Two screws on top of an instrument's arm should be hidden, yet a technician must reach them in seconds. Design the cover.

- Datum: the flat top of the arm's hub and the midpoint between the screws.
- The hub's top runs from x = -29.9 to 31.9 mm and y = ±29.9 mm, with corners of about 12 mm radius. It is a painted casting, not machined there, so its edge can lie about 0.4 mm off. The cover should continue its outline without overhanging.
- Screw heads: M6 socket heads to ISO 4762, knurled, 10 mm across (9.78 to 10.22 mm) and 6 mm high, at x = ±16 mm.
- No other holes or fixings may be added to the arm.
- It stays on when wiped or knocked lightly, and comes off by hand.
- Splashes of buffer; flame-retardant.
- One per instrument, 400 a year.

The only things to hold on to are the two screw heads, so the cap presses onto them. Two sockets inside reach over the upper 3 mm of each knurled head. The grip of a plain 9.96 mm bore that narrows slightly upward can't be relied on: a 9.78 mm head is 0.12 mm loose, so that a knock lifts the cap off, and a 10.22 mm head stretches the socket by about 3%, which cracks ABS in time. So the bores are 10.4 mm, clear of every head, each with three upright ribs whose tips lie on a 9.7 mm circle. At the socket's mouth they overlap the smallest head by 0.04 mm a side and the largest by 0.26 mm; their draft adds 0.03 mm at the head's top. Their tips are blunt, 1.2 mm wide, for a sharp one could drop into a groove of the knurl and leave a small head loose. The ribs give way to suit the head; the pull by hand is still to be tried on heads of both limits. The bore ends 0.5 mm above the heads, so the cap's rim sits down on the hub.

Sockets, thin walls and a smooth outside in one piece make it a moulding, in ABS V0 for the flame rating. The cap is 60.8 x 58.8 mm, 0.5 mm inside the hub's nominal edge all round. A margin of 0.1 mm is too little for a cast edge that can lie 0.4 mm off: the cap could overhang by 0.3 mm. The cap is 9 mm high with 2.5 mm walls, which leaves 0.5 mm above the heads. The sides have 3° of draft for the mould, and a 2.5 mm radius rounds the top edge so that a cloth slides over it.

The part in CadQuery (millimetres):

```python
"""Column cap."""

import cadquery as cq

DRAFT = 1
COLUMN_PORT = 16
HUB = 62


def rounded(width, depth, r):
    return cq.Sketch().rect(width, depth).vertices().fillet(r)


def cap_form():
    return (
        cq.Workplane("XY", origin=(1, 0, 0))
        .placeSketch(rounded(HUB - 1.2, HUB - 3.2, 12))  # 0.5 inside the hub's cast edge
        .extrude(9, taper=3)
        .faces(">Z")
        .edges()
        .fillet(2.5)
    )


room = (
    cq.Workplane("XY", origin=(1, 0, 0))
    .placeSketch(rounded(HUB - 6.2, HUB - 8.2, 9.5))
    .extrude(6.5, taper=3)
    .faces(">Z")
    .edges()
    .fillet(1.3)
)

ports = [(-COLUMN_PORT, 0), (COLUMN_PORT, 0)]
ceiling = cq.Plane(origin=(0, 0, 6.5), xDir=(1, 0, 0), normal=(0, 0, -1))

# sockets for the knurled heads of the column's screws
sockets = cq.Workplane(ceiling).pushPoints(ports).circle(13.5 / 2).extrude(3.5, taper=DRAFT)
# clear of the widest head
bores = cq.Workplane("XY", origin=(0, 0, 3)).pushPoints(ports).circle(10.4 / 2).extrude(3.5, taper=0.6)

cap = cap_form().cut(room).union(sockets).cut(bores)

# ribs that give way to the head; at the socket's mouth their blunt tips lie on a 9.7 circle
rib = (
    cq.Workplane(ceiling)
    .polyline([(4.81, -0.6), (5.6, -1.4), (5.6, 1.4), (4.81, 0.6)])
    .close()
    .extrude(3.5, taper=0.6)
)
for x, y in ports:
    for angle in (90, 210, 330):
        cap = cap.union(rib.rotate((0, 0, 0), (0, 0, 1), angle).translate((x, y, 0)))

result = cap
```
